A sprung finger holds a microscope slide by its corner; this bracket carries the finger's pivot. Datum: pivot axis, at the finger's underside (x right, y back, z up).

- Bar behind: face at y = 5.1, M2 threads at x = 9.6 and 17.2, z = 5.6.
- Pivot: 3.47 mm, with a 5.97 mm collar from z = 1.2 to 2.4.
- The finger, 1.2 mm thick, swings at z = 0; slides pass below z = 1.0. Shut, its heel has a flat at x = -1.6, y = 3.0 to 4.6, and must rest there.
- Spring: 5.2 mm outside, z = 2.5 to 6.9; its fixed leg, 0.7 mm wire, runs back at x = 2.25.
- Lever on top, underside z = 9.35, hub radius 3.9 mm. Shut, the hollow at its root, 3 mm in radius, is centred on x = -6.8, y = 1.1; the lever opens clockwise, seen from above. It must stop after 52 degrees under 30 N, 14 mm from the axis, without twisting the pivot.
- Lenses come down to the right of the pivot.
- 1,500 a year; wiped with ethanol.

One milled piece of aluminium 6061 can hold the pivot and both stops in fixed relation. It is a block 9.3 mm high around the pivot, with a flange 2 mm thick along the bar for the two screws. Their heads sink 0.8 mm.

The underside is cut away to z = 1.25, so the 1.2 mm finger and the slide pass beneath. Only a small post behind the pivot is left at full depth, and the shut finger's heel rests on it.

A 6 mm pocket, bored from below to z = 7, takes the spring. Its lower end also guides the pivot's collar, while the 3.5 mm bore above guides the shaft. With bearings above and below the spring, the finger can tilt only by their play. A 2 mm slot leads the spring's leg out to the back, and its wall holds the leg.

On top, a lug 1.2 mm high is shaped to the lever's root and stops it at 52 degrees, so the thumb's push goes into the block. The right side falls away in a hollow ramp to 2.8 mm, to give the lenses room.

The part in CadQuery (millimetres):

```python
"""Pivot bracket."""

from math import asin, cos, degrees, radians, sin
import cadquery as cq

SKIM = 0.2  # the finger's underside, z = 0, is this far over the stage
M1_6, M2, M2_5, M4 = 1.6, 2, 2.5, 4
CLEARANCE = {M1_6: 1.8, M2: 2.4, M2_5: 2.9, M4: 4.5}  # ISO 273 holes
HEAD_SEAT = {M1_6: 3.5, M2: 4.3, M2_5: 5.4}
STAGE = 5.5
DECK = STAGE + 10.2
WAY_Z = DECK - 4.4
BAR_T = 3.5
FINGER_T = 1.2
END_PLAY, SWING = 0.05, 52
HEADROOM = FINGER_T + END_PLAY  # the finger and the slide pass under the bracket
FINGER_SCREW_Z = WAY_Z - STAGE - SKIM
PIVOT_Y = -8.6
PIVOT_D = 3.5
BRACKET_H, BRACKET_WALL, BRACKET_END, BRACKET_T, BRACKET_SEAT = 9.3, 3.8, 20.2, 2, 0.8
BRACKET_BACK, TOE_X, TOE_H = -BAR_T - PIVOT_Y, 7.1, 2.8
BRACKET_HOLES, BRACKET_ROUND = [(x, FINGER_SCREW_Z) for x in (9.6, 17.2)], 1
RAMP = [(2.9, BRACKET_H), (4.6, 5.6), (TOE_X, TOE_H)]
HEEL_X = (-1.6, 0.5)
POST_Y = 3.3
LEVER_W = 4.3
LEVER_HUB = 3.9
LEVER_BLEND = 3
LEVER_ANGLE = 200
BLEND_AT = LEVER_HUB + LEVER_BLEND
BLEND_ANGLE = degrees(asin((LEVER_HUB - LEVER_W - LEVER_BLEND) / BLEND_AT))
LUG_H, LUG_GAP = 1.2, 0.3
WIRE = 0.7
COIL_R = 2.25
POCKET_D, POCKET_Z, LEG_SLOT = 6, 7, 2
LEG_SLOT_X = COIL_R + (WIRE - LEG_SLOT) / 2
LEG_SLOT_L = BRACKET_BACK


def polar(r, angle):
    return r * cos(radians(angle)), r * sin(radians(angle))


def bracket_outline(height=BRACKET_H):
    return (
        cq.Workplane("XZ", origin=(0, BRACKET_BACK, 0))
        .moveTo(-BRACKET_WALL, 0)
        .rect(BRACKET_END + BRACKET_WALL, height, centered=False)
    )


def bracket_block():
    """The pivot block from the front; its ramp clears the objectives."""
    return (
        cq.Workplane("XZ", origin=(0, BRACKET_BACK, 0))
        .moveTo(*RAMP[0])
        .threePointArc(RAMP[1], RAMP[2])
        .lineTo(TOE_X, 0)
        .lineTo(-BRACKET_WALL, 0)
        .lineTo(-BRACKET_WALL, BRACKET_H)
        .close()
    )


def lever_lug():
    # The open lever lies against it, so the thumb's force does not twist the pivot
    top = cq.Workplane("XY", origin=(0, 0, BRACKET_H))
    corner = (
        top.moveTo(-BRACKET_WALL, 0)
        .rect(BRACKET_WALL, BRACKET_BACK, centered=False)
        .extrude(LUG_H)
    )
    hub = cq.Workplane("XY", origin=(0, 0, BRACKET_H)).circle(LEVER_HUB + LUG_GAP).extrude(LUG_H)
    return (
        cq.Workplane("XY", origin=(0, 0, BRACKET_H))
        .moveTo(*polar(BLEND_AT, LEVER_ANGLE + BLEND_ANGLE - SWING))
        .circle(LEVER_BLEND)
        .extrude(LUG_H)
        .intersect(corner)
        .cut(hub)
    )


# The slide's headroom, with the stop post left standing
headroom = (
    cq.Workplane("XY")
    .polyline([
        (-BRACKET_WALL, -BRACKET_WALL),
        (BRACKET_END, -BRACKET_WALL),
        (BRACKET_END, BRACKET_BACK),
        (HEEL_X[0], BRACKET_BACK),
        (HEEL_X[0], POST_Y),
        (-BRACKET_WALL, POST_Y),
    ])
    .close()
    .extrude(HEADROOM)
)
pivot_hole = cq.Workplane("XY").circle(PIVOT_D / 2).extrude(BRACKET_H + LUG_H)
pocket = cq.Workplane("XY").circle(POCKET_D / 2).extrude(POCKET_Z)
leg_slot = (
    cq.Workplane("XY")
    .center(LEG_SLOT_X, LEG_SLOT_L / 2)
    .slot2D(LEG_SLOT_L + LEG_SLOT, LEG_SLOT, 90)
    .extrude(POCKET_Z)
)

bracket = (
    bracket_block()
    .extrude(BRACKET_BACK + BRACKET_WALL)
    .edges("|Z and <X and <Y")
    .fillet(BRACKET_ROUND)
    .union(bracket_outline().extrude(BRACKET_T))
    .union(lever_lug())
    .cut(headroom)
    .cut(pivot_hole)
    .cut(pocket)
    .cut(leg_slot)
    .copyWorkplane(cq.Workplane("XZ", origin=(0, BRACKET_BACK - BRACKET_T, 0)))
    .pushPoints(BRACKET_HOLES)
    .cboreHole(CLEARANCE[M2], HEAD_SEAT[M2], BRACKET_SEAT)
)

result = bracket
```
